- A board across the foot of a front door's outer face. It takes kicks and keeps rain out of a joint behind it.
- Datum: the door's centre line, lower edge and outer face.
- The joint is a 2 mm gap between two rails, 85 to 87 mm up. The rails swell separately, so the board may be fixed to the lower one only.
- A drip moulding sits on top, its underside 102 mm up. The drip's groove starts 22.5 mm out and must stay open.
- Three 4 × 65 screws come through the 48 mm door at x = –280, 0 and 280, 50 mm up, and stand out 17 mm.
- The frame's jambs are at x = ±438. The door swings inward over a threshold edge 5 mm below it.
- Wet and splashed.
- Yearly need: 150.

The 17 mm of screw sets the thickness. At 20 mm, blind pilot holes 17 deep leave 3 mm of wood in front of them, and the face stays 2.5 mm behind the drip's groove.

I saw and plane the board from oak, 784 × 100 mm, a plain rectangle. It laps 13 mm above the gap between the rails and leaves 46 mm to each jamb. The lower edge is level with the door's, so nothing hangs down to catch the threshold.

Across its 100 mm width oak moves about 1 mm over the seasons. All three screws therefore sit in one row, and the board can swell down from there without splitting. Upward, the 50 mm above the screws grows about 0.5 mm. A board 102 mm high would already touch the drip and push on it as it swelled, so this one stops 2 mm short. Elastic sealant fills the 2 mm under the drip, short of the groove. The holes are drilled from the back, so the street side shows no fixings to let water in.

The part in FreeCAD (millimetres):

```python
"""Plinth."""

import FreeCAD as App
import Part
from FreeCAD import Vector

LEAF_T = 48
PLINTH_L, PLINTH_H, PLINTH_T = 784, 100, 20  # 2 mm short of the drip, so that it can swell
TRIM_SCREW = (4, 65)
TRIM_SCREW_X = (-280, 0, 280)
PLINTH_SCREW_Z = 50


def pilot(screw, through=0):
    """Diameter and depth of the pilot hole for a wood screw that has already passed so much of another piece."""
    return round(0.7 * screw[0], 1), screw[1] - through + 1


pilot_d, pilot_depth = pilot(TRIM_SCREW, LEAF_T + 1)

plinth = Part.makeBox(PLINTH_L, PLINTH_T, PLINTH_H, Vector(-PLINTH_L / 2, -PLINTH_T, 0))

holes = [
    Part.makeCylinder(pilot_d / 2, pilot_depth, Vector(x, 0, PLINTH_SCREW_Z), Vector(0, -1, 0))
    for x in TRIM_SCREW_X
]

result = plinth.cut(holes)
Part.show(result)
```
